Three linear modules of a bench robot each end their leads in four panel inlets. A small plate has to hold them on the machine's frame, where the cabinet's plugs are pushed on by hand.

- Inlets: two M12 with 16 mm flanges and 16 mm nuts, reaching 22 mm behind the panel; two M8 with 10 mm flanges and 10 mm nuts, reaching 16 mm behind. Each goes in from behind with its lead already on.
- Frame: a flat face with M4 threads at (-11, 0), (11, 0) and (11, 12) mm. The third is for an earth lug.
- The inlets' axes run parallel to that face.
- Two of the plates stand side by side on one face, their middles 64 mm apart, so none may be wider than that.
- Plugging in pushes with up to 100 N on an M12 inlet.
- Surroundings: dusty laboratory, no fluids.
- Three per machine, 180 a year.

An angle is enough: one leg on the frame, one leg for the inlets. I cut it from 2 mm 5052-H32, an alloy that takes a bend of one thickness without cracking, and bend it once. Both legs are 34 mm, and the plate is 63 mm wide.

The M12 inlets sit 22 mm apart, which leaves room between their nuts. The M8 pair stands one above the other, 14 mm apart, and so saves width. Holes are 0.3 mm larger than the threads.

A 100 N push acts 17 mm above the frame and bends the sheet at the heel with 1,700 / 42 = 40 MPa, which it bears easily. The screw line lies 15 mm behind the heel, so the screws go in before the inlets. The earth hole is 12 mm further back. Free corners are rounded to 3 mm because hands reach here. The plate is anodised, and the earth lug's teeth cut through the layer.

The part in build123d (millimetres):

```python
"""Socket plate."""

import math
from types import SimpleNamespace
from build123d import *

CLEARANCE = {3: 3.4, 4: 4.5, 5: 5.5, 6: 6.6}
SHEET_ROUND = 3
SOCKET_SHEET, SOCKET_FLANGE, SOCKET_LEG, SOCKET_SCREW_PITCH, SOCKET_PLAY = 2, 34, 34, 22, 0.3
M12 = SimpleNamespace(d=12, flange=16, front=14, hood=22, flats=16, nut=3, name="Socket nut")  # IEC 61076-2 connectors
M8 = SimpleNamespace(d=8, flange=10, front=11, hood=16, flats=10, nut=2.5, name="Small socket nut")
SOCKETS = {"Power socket": (M12, 4), "Z power socket": (M12, 5), "Encoder socket": (M12, 8), "Switch socket": (M8, 3), "Brake socket": (M8, 4), "Tool lead socket": (M8, 6)}
SOCKET_Z, SOCKET_ROWS = 17, (12.5, 26.5)
PANEL = SimpleNamespace(name="Socket plate", width=63, sockets=[("Power socket", 21, SOCKET_Z), ("Encoder socket", -1, SOCKET_Z), *[("Switch socket", -22, z) for z in SOCKET_ROWS]])
SOCKET_SCREW_LINE = 15
EARTH_BEHIND = 12
PY = (0, 1, 0)
PZ = (0, 0, 1)
STANDING = (Align.CENTER, Align.CENTER, Align.MIN)


def trace(corners):
    """The lines and arcs (start, end, radius) round corners (u, v) or (u, v, radius); a positive radius turns left."""
    turns = []
    for before, (u, v, *r), after in zip([corners[-1], *corners], corners, [*corners[1:], corners[0]]):
        a, b = math.atan2(v - before[1], u - before[0]), math.atan2(after[1] - v, after[0] - u)
        turn = (b - a + math.pi) % math.tau - math.pi
        radius = r[0] if r else 0
        back = radius * math.tan(abs(turn) / 2)
        turns.append(((u - back * math.cos(a), v - back * math.sin(a)), (u + back * math.cos(b), v + back * math.sin(b)), math.copysign(radius, turn)))
    path = []
    for turn, following in zip(turns, [*turns[1:], turns[0]]):
        path += [turn, (turn[1], following[0], 0)]
    return [step for step in path if math.dist(step[0], step[1]) > 1e-6]


def outline(corners):
    with BuildLine(mode=Mode.PRIVATE) as rim:
        for start, end, radius in trace(corners):
            RadiusArc(start, end, -radius) if radius else Line(start, end)
    return Face(Wire(rim.edges()))


def holes(mouths, into, d, depth, lead_in=0):
    with Locations(*[Plane(mouth, z_dir=into) for mouth in mouths]):
        Cylinder(d / 2, depth, align=STANDING, mode=Mode.SUBTRACT)
        if lead_in:
            Cone(d / 2 + lead_in, d / 2, lead_in, align=STANDING, mode=Mode.SUBTRACT)


def angle_section(foot, leg, sheet):
    """An angle with its heel at the origin, bent at a radius of one thickness."""
    return [(0, 0, 2 * sheet), (foot, 0), (foot, sheet), (sheet, sheet, sheet), (sheet, leg), (0, leg)]


def round_tips(angle):
    fillet([*angle.edges().filter_by(Axis.Z).group_by(Axis.Y)[-1], *angle.edges().filter_by(Axis.Y).group_by(Axis.Z)[-1]], SHEET_ROUND)


def socket_screws():
    """From the middle of a socket plate's screw line: two that hold it, and its earth screw."""
    return [(-SOCKET_SCREW_PITCH / 2, 0), (SOCKET_SCREW_PITCH / 2, 0), (SOCKET_SCREW_PITCH / 2, EARTH_BEHIND)]


def socket_holes(panel):
    """(point, diameter)."""
    return [((x, 0, z), SOCKETS[piece][0].d + SOCKET_PLAY) for piece, x, z in panel.sockets]


def socket_plate_holes(z):
    return [(u, SOCKET_SCREW_LINE + v, z) for u, v in socket_screws()]


panel = PANEL

with BuildPart() as plate:
    with BuildSketch(Plane.YZ):
        add(outline(angle_section(SOCKET_FLANGE, SOCKET_LEG, SOCKET_SHEET)))
    extrude(amount=panel.width / 2, both=True)
    round_tips(plate)
    for mouth, d in socket_holes(panel):
        holes([mouth], PY, d, SOCKET_SHEET)
    holes(socket_plate_holes(0), PZ, CLEARANCE[4], SOCKET_SHEET)

result = plate.part
```
